Forty-eight of these a year, eight to each telescope. They are sides of the two eight-sided rings that frame the mirror box, and each meets its neighbours at 135°.

Measure from the ring's axis. The outer face lies at 273.5 mm and carries a sheet skin, held by M3 screws at 30 and 88 mm either side of the bar's middle, 12.5 mm in from the box's edge. Round openings in the skin begin 25 mm in from that edge and must stay clear. On the inside, one M3 screw at the middle holds a light shroud, whose outer face is at 246 mm; a spacer fills whatever gap is left.

As worst load, take the mirror and its mount, 180 N, on the middle of one bar. The ring must stay true when it is joined, and it lives in dew and frost.

A ring of straight sides suits sawn square tube: two mitres of 22.5° make each 135° corner, and the bars weld end to end. I use 25 × 25 × 3 mm steel. Its height fills the strip up to the skin's openings, and its inner face at 248.5 mm leaves 2.5 mm for the shroud's spacer.

Strength doesn't set the wall. With 180 N at the middle of a 216 mm span, bending is about 9.7 N m over 1,650 mm³, or 6 MPa. The threads do: 3 mm gives an M3 screw six turns straight in the tube, so no nuts or inserts are needed inside a bar that is closed at both ends.

Four threads go in the outer face and one in the inner. The bar is 216 mm long on its centre line. Paint protects it after welding.

The model, in CadQuery:

```python
"""Frame bar, about its own middle: z runs along the bar, and x points outward from the ring's axis, which lies at x = -261."""

import math
import cadquery as cq


def tan(angle):
    return math.tan(math.radians(angle))


BOX_FLAT = 275
SKIN_T = 1.5
BAR = 25
BAR_WALL = 3
BAR_R = 3
BAR_MID = BOX_FLAT - SKIN_T - BAR / 2
SKIN_SCREWS = (-88, -30, 30, 88)
SCREW = 3  # threads stand at their major diameter


def box_section(w, h, wall, r, length):
    """A length of box section along z, about its middle."""
    outside = cq.Workplane("XY").box(w, h, length).edges("|Z").fillet(r)
    return outside.cut(cq.Workplane("XY").box(w - 2 * wall, h - 2 * wall, length))


# The saw cuts lie on planes through the ring's axis, 22.5 degrees either side of the bar
inner = (BAR_MID - BAR) * tan(22.5)
outer = (BAR_MID + BAR) * tan(22.5)
sawn = (
    cq.Workplane("XZ")
    .polyline([(-BAR, -inner), (BAR, -outer), (BAR, outer), (-BAR, inner)])
    .close()
    .extrude(BAR, both=True)
)

skin_holes = (
    cq.Workplane("YZ", origin=(BAR / 2, 0, 0))
    .pushPoints([(0, z) for z in SKIN_SCREWS])
    .circle(SCREW / 2)
    .extrude(-2 * BAR_WALL)
)
inner_hole = cq.Workplane("YZ", origin=(-BAR / 2, 0, 0)).circle(SCREW / 2).extrude(2 * BAR_WALL)

result = (
    box_section(BAR, BAR, BAR_WALL, BAR_R, 2 * outer)
    .intersect(sawn)
    .cut(skin_holes)
    .cut(inner_hole)
)
```
